- Joins the foot of a rover's instrument mast to one side rail of its frame.
- Datum: the side rail's top face, on its centre line, level with the mast; x points outboard, y forward.
- The side rail runs along y, is 20 mm wide, and has a 6 mm T-slot at x = 0 for M4 nuts.
- The mast's base rail runs along x above it, 20 mm wide, and ends at x = -10 mm. It has the same slot in its underside, at y = 0. A post stands on it at x = -40 mm, its screw head sunk in that slot.
- A deck lies 18 mm below the datum.
- Load: 3.7 N m about x, when the mast's equipment jolts fore and aft.
- Needed: 40 a year, for dry and sandy use.

Two rails cross at different heights, and a flat plate between them joins both slots without a bend. It is laser-cut from 3 mm 5052-H32.

Three 4.5 mm holes at y = -24, 0 and 24 mm fix it to the side rail. The outer two stand 14 mm clear of the base rail's sides, and the middle one lies beyond its end, so all three can be reached from above. Two holes at x = -20 and -58 mm take screws up into the base rail, one on each side of the post's sunk screw.

The plate is 68 mm long over the side rail and tapers to 20 mm under the base rail, where only that rail's width needs support. Between the rails it is twisted: 3.7 N m on 68 x 3² / 3 = 204 mm³ gives 18 MPa, far below yield. Corners are rounded to 6 mm, since hands reach past them.

The model, in CadQuery:

```python
"""Foot plate."""

import cadquery as cq

CLEAR = {3: 3.4, 4: 4.5, 5: 5.5, 10: 10.5}
CORNER_R = 3
PROFILE = 20
CROSS_RAIL = 220
HALF = PROFILE / 2
RAIL_X = CROSS_RAIL / 2 + HALF
FOOT_T, FOOT_LENGTH, FOOT_TIP, FOOT_PITCH = 3, 68, 54, 24
FOOT_UNDER = (62, 100)  # screws into the base rail


tip, half = FOOT_TIP - RAIL_X, FOOT_LENGTH / 2
plate = (
    cq.Workplane("XY")
    .polyline([(HALF, -half), (HALF, half), (-HALF - 4, half), (tip, HALF), (tip, -HALF), (-HALF - 4, -half)])
    .close()
    .extrude(FOOT_T)
    .edges("|Z")
    .fillet(2 * CORNER_R)
    .faces(">Z")
    .workplane(origin=(0, 0, 0))
    .pushPoints([(0, -FOOT_PITCH), (0, 0), (0, FOOT_PITCH)] + [(x - RAIL_X, 0) for x in FOOT_UNDER])
    .hole(CLEAR[4])
)

result = plate
```
